Needed 120 times a year, this is the main counterweight of a robot's forearm. It is fixed to the far side of a lever that turns on the shoulder axis; sizes are back and up from that axis, and out from the lever's middle plane. With the lever level it must give at least 6 kN m. The lever's machined face is 80 mm out, and the lever ends 1,005 mm back. No part may be more than 1,600 mm from the axis or 600 mm out. In a runaway the underside lands on a crush tube 850 mm back and 190 mm out, at 15 mm above the axis, with 120 kN. The lever is then 31 degrees down at the back, and sinks 4 degrees further while the tube folds; the weight must stay clear of the sockets on the robot's base, which stand 870 to 900 mm behind the axis with their tops 810 mm below it, and of the cables' plugs in them. An 80 mm buffer on an M12 stud must sit 683 mm back, 479 mm up and 190 mm out, facing forward and up. The place is dusty and hosed down.

About 680 kg of solid cast steel, centred a little over a metre back, gives some 7 kN m. Sand casting suits a lump of this size.

Metal counts for more the further back it lies. The front therefore reaches only 270 mm out, while the rear runs out to 555 mm. Behind the lever's end a tail crosses to the other side, where the lever leaves room.

The underside is flat where the tube strikes. That blow, 110 mm off the lever's face, puts up to 13 kN m on the joint. Four M20 × 200 screws hold it; their length lets them stretch and keep their grip. Two 16 mm dowels place the weight. They can't carry it: its middle lies some 120 mm off the lever's face, and it would tip off the 20 mm that they stand out. The hoist must hold it until all four screws are tight.

Two 56 mm cored holes pass through the thickest places and take lifting bars. A thread for a lifting eye is on the sloping back. The buffer has a round boss of its own, square to its push.

The model, in build123d:

```python
"""Far weight."""

import functools
import math
from collections import namedtuple
from build123d import *

UP = (0, 0, 1)
NEAR = (0, -1, 0)
FAR = (0, 1, 0)
BACK = (1, 0, 0)
STOCK = 3  # on each machined face of a casting
DRAFT = 1.5
LEAD_IN, MILL_R = 1, 10
DOWEL_PLAY = 0.1
PITCHES = {3: 0.5, 4: 0.7, 5: 0.8, 6: 1, 8: 1.25, 10: 1.5, 12: 1.75, 16: 2, 20: 2.5, 24: 3}
CLEARANCE = {3: 3.4, 4: 4.5, 5: 5.5, 6: 6.6, 8: 9, 10: 11, 12: 13.5, 16: 17.5, 20: 22}
HEAD_SEAT = {6: 11, 8: 15, 10: 18, 12: 20, 16: 26, 20: 33}


def polar(radius, angle, centre=(0, 0)):
    return centre[0] + radius * math.cos(math.radians(angle)), centre[1] + radius * math.sin(math.radians(angle))


def on_y(points, y):
    return [(x, y, z) for x, z in points]


def rounded(*corners):
    """A face through corners (u, v) or (u, v, radius)."""
    points, runs = [Vector(c[0], c[1]) for c in corners], []
    for k, corner in enumerate(corners):
        here, radius = points[k], corner[2] if len(corner) > 2 else 0
        back, ahead = (points[k - 1] - here).normalized(), (points[(k + 1) % len(points)] - here).normalized()
        half = math.radians(back.get_angle(ahead)) / 2
        leg = radius / math.tan(half)
        runs.append((here + back * leg, here + (back + ahead).normalized() * (radius / math.sin(half) - radius), here + ahead * leg) if radius else (here,))
    edges = []
    for run, following in zip(runs, runs[1:] + runs[:1]):
        if len(run) == 3:
            edges.append(Edge.make_three_point_arc(*run))
        edges.append(Edge.make_line(run[-1], following[0]))
    return Face(Wire(edges))


def oblong(u, v, width, height, radius):
    return rounded(*[(u + a * width / 2, v + b * height / 2, radius) for a, b in ((-1, -1), (1, -1), (1, 1), (-1, 1))])


def disc(u, v, radius):
    return Face(Wire.make_circle(radius, Plane((u, v, 0))))


def side_plane(y):
    return Plane((0, y, 0), x_dir=BACK, z_dir=NEAR)


def prism(face, start, end, draft=0, plane=side_plane):
    """A face in x and z, drawn out along y from start to end; with a draft it shrinks on the way."""
    first, last = plane(start), plane(end)
    if not draft:
        return Solid.extrude(first * face, last.origin - first.origin)
    rim = face.outer_wire()
    smaller = rim.offset_2d(-abs(end - start) * math.tan(math.radians(draft)), kind=Kind.INTERSECTION)
    return Solid.make_loft([first * rim, last * smaller], ruled=True)


def slab(face, start, end, draft=0):
    """The same for a face in x and y, along z."""
    return prism(face, start, end, draft, Plane.XY.offset)


def both_ways(face, half, draft=DRAFT):
    """A prism with its draft on each side of the parting at y = 0."""
    return prism(face, 0, -half, draft) + prism(face, 0, half, draft)


def turned(profile, at=(0, 0, 0), way=UP):
    """A profile of corners (radius, height), revolved about the line through at along way."""
    return Plane(at, z_dir=way) * Solid.revolve(Plane.XZ * rounded(*profile), 360, Axis.Z)


def cut_away(*solids):
    add(list(solids), mode=Mode.SUBTRACT)


Holes = namedtuple("Holes", "name spots way d depth thread thread_depth pitch kind")
Spigot = namedtuple("Spigot", "name at way d depth outside rough")
Flat = namedtuple("Flat", "name at way length width depth")


def drilled(name, spots, way, d, depth, kind="drill"):
    """kind: "drill", "ream", "flat" (a counterbore), "point" (one that ends in the drill's cone) or "sink" (a 90 degree countersink of that diameter)."""
    return Holes(name, spots, way, d, depth, 0, 0, 0, kind)


def tapped(name, spots, way, size, depth, pitch=None):
    pitch = pitch or PITCHES[size]
    return Holes(name, spots, way, round(size - pitch, 1), depth + 2 * pitch, size, depth, pitch, "tap")


def dowelled(name, spots, way, dowel, pressed=True, play=DOWEL_PLAY):
    """A dowel (diameter, length) is pressed to half its length into one piece, and slides into the other."""
    return drilled(name, spots, way, dowel[0] + play * (not pressed), dowel[1] / 2 + 3 * (not pressed), "ream")


def flat(name, at, way, length, width, depth=STOCK):
    """A rectangle that is faced down to the level of at; its length lies along x, or along y on a face that looks along x."""
    return Flat(name, at, way, length, width, depth)


def face_plane(at, way):
    """The plane at a spot, with z out of the work."""
    return Plane(at, x_dir=FAR if abs(way[0]) > 0.99 else Vector(BACK) - Vector(way) * way[0], z_dir=-Vector(way))


def mill(cuts):
    for cut in cuts:
        plane = face_plane(cut.at, cut.way)
        if isinstance(cut, Flat):
            tool = slab(oblong(0, 0, cut.length, cut.width, MILL_R), 0, cut.depth + 1)
        elif isinstance(cut, Spigot):
            r = cut.d / 2
            tool = turned([(r, -cut.depth), (cut.outside / 2, -cut.depth), (cut.outside / 2, 1), (r - LEAD_IN - 1, 1), (r, -LEAD_IN)])
        else:
            r = cut.d / 2
            mouth = [(r, -LEAD_IN), (r + LEAD_IN, 0), (0, 0)] if cut.fit else [(r, 1), (0, 1)]
            tool = turned([(0, -cut.depth), (r, -cut.depth), *mouth])
        cut_away(plane * tool)


def drill(groups):
    for holes in groups:
        r = holes.d / 2
        if holes.kind == "sink":
            profile = [(0, -r), (r + 1, 1), (0, 1)]
        elif holes.thread:
            profile = [(0, -holes.depth), (r, -holes.depth), (r, -holes.thread_depth), (holes.thread / 2, -holes.thread_depth), (holes.thread / 2, 1), (0, 1)]
        else:
            profile = [(0, -holes.depth - 0.6 * r * (holes.kind == "point")), (r, -holes.depth), (r, 1), (0, 1)]
        tool = turned(profile)
        cut_away(*[face_plane(spot, holes.way) * tool for spot in holes.spots])


Buffer = namedtuple("Buffer", "d height stud")
LINK_BUFFER, BUFFER_STUD = Buffer(80, 60, 12), 18


def buffer_thread(frame, buffer):
    return tapped("buffer stud", [tuple(frame.origin)], tuple(-frame.z_dir), buffer.stud, BUFFER_STUD + 4)


WEIGHT_SOLE, LINK_STOP_Y = 15, 190  # the far weight's underside, over the shoulder axis; where its stops lie
CHEEK_OUT = 80
FAR_WEIGHT_SCREWS = [(690, 274), (690, 230), (835, 320), (835, 240)]
WEIGHT_DOWELS, WEIGHT_DOWEL = ([(890, 275), (945, 204)], [(650, 250), (925, 280)]), (16, 40)  # for another weight on the lever's near side, and for this one; diameter and length
FAR_WEIGHT = [(606, 215, 30), (790, WEIGHT_SOLE, 40), (1130, WEIGHT_SOLE, 40), (1190, -105, 30), (1400, -105, 40), (1475, -50, 25), (1260, 95, 200), (956, 260, 60), (956, 444, 40), (846, 550, 30), (778, 550, 30), (606, 421, 30)]
FAR_WEIGHT_FACE = [(612, 218, 30), (792, WEIGHT_SOLE + 5, 40), (1133, WEIGHT_SOLE + 5, 40), (1193, -100, 30), (1398, -100, 40), (1466, -50, 25), (1257, 91, 200), (951, 258, 60), (951, 441, 40), (844, 545, 30), (786, 530, 120), (616, 392, 30)]  # eased toward the lever
FAR_WEIGHT_TAIL, FAR_WEIGHT_TAIL_Y = [(1110, 215, 30), (1110, -30, 40), (1165, -92, 40), (1425, -92, 40), (1482, -62, 25), (1482, 5, 25)], -175  # it reaches across behind the lever's end, and stays clear of the base's plugs while the crush tube folds
FAR_WEIGHT_RELIEF = [(560, 270), (896, 270, 30), (905, 590), (560, 590)]  # in x and y: the front, where metal would do little, is thinner
FAR_WEIGHT_Y, FAR_WEIGHT_SEAT = (CHEEK_OUT + 30, 555), 246  # from its widest outline to its end; the seats of its screws
FAR_WEIGHT_ROOF = Plane((850, CHEEK_OUT, 552), x_dir=(1, 0, -0.42), z_dir=(0.42, 0.42, 1))  # it falls to the back and to the far side
FAR_WEIGHT_PAD = (786, 290, 316, 166)
LIFTING_BAR_D, FAR_BAR_HOLE, TAIL_BAR_HOLE = 56, (1000, 120), (1260, -10)  # in x and z, and in x and y: cored through the far weight's two thickest places
TAIL_ROOT = 15  # how far the tail passes the widest outline
ARM_STOP = Plane((683, LINK_STOP_Y, 479), x_dir=FAR, z_dir=(-0.6, 0, 0.8))  # the seat of the buffer that meets the lower arm's ear when the elbow closes too far
FAR_EARS = [(689, 107), (1000, 3), (1370, -112), (1050, 221)]
EAR_R, EAR_HALF = 24, 10


def clamping_ears(spots, y):
    return [Pos(0, y, 0) * both_ways(disc(x, z, EAR_R), EAR_HALF, 3) for x, z in spots]


def ear_holes(spots, y):
    return drilled("clamping holes", on_y(spots, y + EAR_HALF), NEAR, 10, 2 * EAR_HALF + 2)


def far_bar_holes():
    return [prism(disc(*FAR_BAR_HOLE, LIFTING_BAR_D / 2), CHEEK_OUT - 30, FAR_WEIGHT_Y[1] + 30), slab(disc(*TAIL_BAR_HOLE, LIFTING_BAR_D / 2), -230, 190)]


FAR_WEIGHT_CUTS = [flat("lever face", (FAR_WEIGHT_PAD[0], CHEEK_OUT, FAR_WEIGHT_PAD[1]), FAR, FAR_WEIGHT_PAD[2] + 14, FAR_WEIGHT_PAD[3] + 14)]
FAR_WEIGHT_HOLES = [
    ear_holes(FAR_EARS, FAR_WEIGHT_Y[0]),
    drilled("lever screw seats", on_y(FAR_WEIGHT_SCREWS, FAR_WEIGHT_RELIEF[0][1]), NEAR, HEAD_SEAT[20], FAR_WEIGHT_RELIEF[0][1] - FAR_WEIGHT_SEAT, "flat"),
    drilled("lever screws", on_y(FAR_WEIGHT_SCREWS, CHEEK_OUT), FAR, CLEARANCE[20], FAR_WEIGHT_SEAT - CHEEK_OUT + 6),
    dowelled("dowel holes", on_y(WEIGHT_DOWELS[1], CHEEK_OUT), FAR, WEIGHT_DOWEL, pressed=False),
    tapped("lifting eye", [(1100, 200, 180)], on_y([polar(-1, 61.5)], 0)[0], 20, 34),
    buffer_thread(ARM_STOP, LINK_BUFFER),
]


@functools.cache
def far_weight_casting():
    with BuildPart() as weight:
        add(prism(rounded(*FAR_WEIGHT), *FAR_WEIGHT_Y, DRAFT))
        fillet(weight.edges().group_by(Axis.Y)[-1], 14)
        add(Solid.make_loft([side_plane(FAR_WEIGHT_Y[0]) * rounded(*FAR_WEIGHT).outer_wire(), side_plane(CHEEK_OUT + STOCK) * rounded(*FAR_WEIGHT_FACE).outer_wire()], ruled=True))
        split(bisect_by=FAR_WEIGHT_ROOF, keep=Keep.BOTTOM)
        cut_away(slab(rounded(*FAR_WEIGHT_RELIEF), -100, 600))
        tail = prism(rounded(*FAR_WEIGHT_TAIL), FAR_WEIGHT_Y[0], FAR_WEIGHT_TAIL_Y, DRAFT)
        add([tail.fillet(14, tail.edges().group_by(Axis.Y)[0]), prism(rounded(*FAR_WEIGHT_TAIL), FAR_WEIGHT_Y[0], FAR_WEIGHT_Y[0] + TAIL_ROOT, DRAFT)])
        add(prism(oblong(*FAR_WEIGHT_PAD, 26), CHEEK_OUT + STOCK, CHEEK_OUT - STOCK, 10))
        add([prism(disc(0, 0, 46), -8, 0, 30, ARM_STOP.offset), *clamping_ears(FAR_EARS, FAR_WEIGHT_Y[0])])
    return weight.part


with BuildPart() as weight:
    add(far_weight_casting())
    cut_away(*far_bar_holes())
    mill(FAR_WEIGHT_CUTS)
    drill(FAR_WEIGHT_HOLES)

result = weight.part
```
